- Holds the reducer that drives a robot's lift crank.
- Datum: the reducer's axis at its mounting face; the output points forward through the part.
- Reducer: spigot 110 mm; six M8 screws from behind on a 134 circle at 0, 45, 135, 180, 225 and 315° from horizontal. Flange 128 high. The output flange begins 42.5 in front.
- Chassis: two milled pads, tops 50 below the axis, 40 x 26, centred 80 to each side and 10 in front. Each has an M10 thread at 87 and an upright 8 mm dowel at 70, 10 long. The dowels' distance scatters by 0.05. Between the pads the floor lies 17 lower.
- Load: a rod pushes sideways with 7 kN, 83 in front of the face.
- 300 a year.

The rod's push sits well in front of the bracket, so it shoves and twists the feet together. Each takes 3.5 kN along and 7 x 73 / 174 = 2.9 kN across, 4.6 kN in all. At a friction of 0.15 that asks for 31 kN of clamping, and 2 more where the push lifts a foot. That is beyond an ordinary M8, so the feet have 11 mm holes for M10, which must be of class 10.9 or better.

The body is one 20 mm S355 plate, laser cut. Its ring is 21 mm wide beside the bore and 9 above and below, where it follows the reducer's flats. It dips 14 mm below the pads, between them.

Only a 38 mm sole at each end touches. The soles are milled first and the 110 seat is bored from them, which fixes the axis height.

One dowel hole is round; the other is a slot 10 mm long, so the dowels' scatter can't jam the bracket.

CAD program (FreeCAD, mm):

```python
"""Gear bracket. The origin is on the reducer's axis at the plate's front face; y points up and z back, so the reducer's mounting face is at z = 20. Front and rear are the feet at -x and +x."""

import math
import FreeCAD as App
import Part
from FreeCAD import Vector

SIDES = (-1, 1)  # left, right
CLEAR = {3: 3.4, 4: 4.5, 5: 5.5, 6: 6.6, 8: 9, 10: 11}  # ISO 273 clearance holes
LEAD_IN = 0.5  # chamfer of bores and shaft ends
FREE = 0.04
PLATE = 20  # thickness
PAD_Z = 50
LIFT_FLATS = 128
LIFT_CIRCLE = 134
GEAR_SPIGOT, GEAR_RING, GEAR_SCREW_ANGLES = 110, 76, (0, 45, 135, 180, 225, 315)  # the spigot's seat; the radius of the plate round it; the screws' angles
GEAR_Z = 100
BRACKET_HOLES, BRACKET_L, BRACKET_FOOT, BRACKET_SOLE = 174, 198, 22, 38
DOWEL_D, DOWEL_L, DOWEL_HOLES, DOWEL_DRILL = 8, 20, 140, 7.8
DOWEL_SLOT = (10, DOWEL_D + FREE)  # length and width (8 E9) for the rear dowel

UP = Vector(0, 1, 0)


def polar(r, degrees):
    return r * math.cos(math.radians(degrees)), r * math.sin(math.radians(degrees))


def dowel_holes(depth, places):
    holes = []
    for place in places:
        holes.append(Part.makeCylinder(DOWEL_D / 2, depth, place, UP))
        holes.append(Part.makeCylinder(DOWEL_DRILL / 2, depth + 1, place, UP))
    return holes


def dowel_slot(depth, place):
    """Opens a dowel's hole along the x of its place, in line with the other dowel: it holds across, and takes up the error of their distance."""
    length, width = DOWEL_SLOT
    r = width / 2
    x = length / 2 - r
    a, b, c, d = [place + Vector(px, 0, pz) for px, pz in ((x, -r), (x, r), (-x, r), (-x, -r))]
    slot = Part.Wire([
        Part.Arc(a, place + Vector(length / 2, 0, 0), b).toShape(),
        Part.LineSegment(b, c).toShape(),
        Part.Arc(c, place - Vector(length / 2, 0, 0), d).toShape(),
        Part.LineSegment(d, a).toShape(),
    ])
    return Part.Face(slot).extrude(UP * depth)


def seat(diameter, top):
    """Bored seat with a lead-in, through the part being built."""
    r = diameter / 2
    bore = Part.makeCylinder(r, top + 2, Vector(0, 0, -1))
    lead_in = Part.makeCone(r, r + LEAD_IN, LEAD_IN, Vector(0, 0, top - LEAD_IN))
    return [bore, lead_in]


LIFT_GEAR_SCREWS = [polar(LIFT_CIRCLE / 2, angle) for angle in GEAR_SCREW_ANGLES]
BRACKET_H = GEAR_Z - PAD_Z


def bracket_body():
    y = LIFT_FLATS / 2
    x = math.sqrt(GEAR_RING**2 - y**2)
    a, b, c, d = Vector(x, -y, 0), Vector(x, y, 0), Vector(-x, y, 0), Vector(-x, -y, 0)
    ring = Part.Wire([
        Part.Arc(a, Vector(GEAR_RING, 0, 0), b).toShape(),
        Part.LineSegment(b, c).toShape(),
        Part.Arc(c, Vector(-GEAR_RING, 0, 0), d).toShape(),
        Part.LineSegment(d, a).toShape(),
    ])
    plate = Part.Face(ring).extrude(Vector(0, 0, PLATE))
    feet = [Part.makeBox(BRACKET_L, BRACKET_FOOT - 1, PLATE, Vector(-BRACKET_L / 2, 1 - BRACKET_H, 0))]
    for s in SIDES:
        middle = s * (BRACKET_L - BRACKET_SOLE) / 2
        feet.append(Part.makeBox(BRACKET_SOLE, BRACKET_FOOT, PLATE, Vector(middle - BRACKET_SOLE / 2, -BRACKET_H, 0)))
    return plate.multiFuse(feet).removeSplitter()


bracket = bracket_body()
for tool in seat(GEAR_SPIGOT, PLATE):
    bracket = bracket.cut(tool)
for x, y in LIFT_GEAR_SCREWS:
    bracket = bracket.cut(Part.makeCylinder(8 / 2, PLATE + 2, Vector(x, y, -1)))
for s in SIDES:
    start = Vector(s * BRACKET_HOLES / 2, -BRACKET_H - 1, PLATE / 2)
    bracket = bracket.cut(Part.makeCylinder(CLEAR[10] / 2, BRACKET_FOOT + 2, start, UP))
front, rear = [Vector(s * DOWEL_HOLES / 2, -BRACKET_H, PLATE / 2) for s in SIDES]
for hole in dowel_holes(DOWEL_L / 2 + 1, [front, rear]):
    bracket = bracket.cut(hole)
bracket = bracket.cut(dowel_slot(DOWEL_L / 2 + 1, rear))

result = bracket.removeSplitter()
Part.show(result)
```
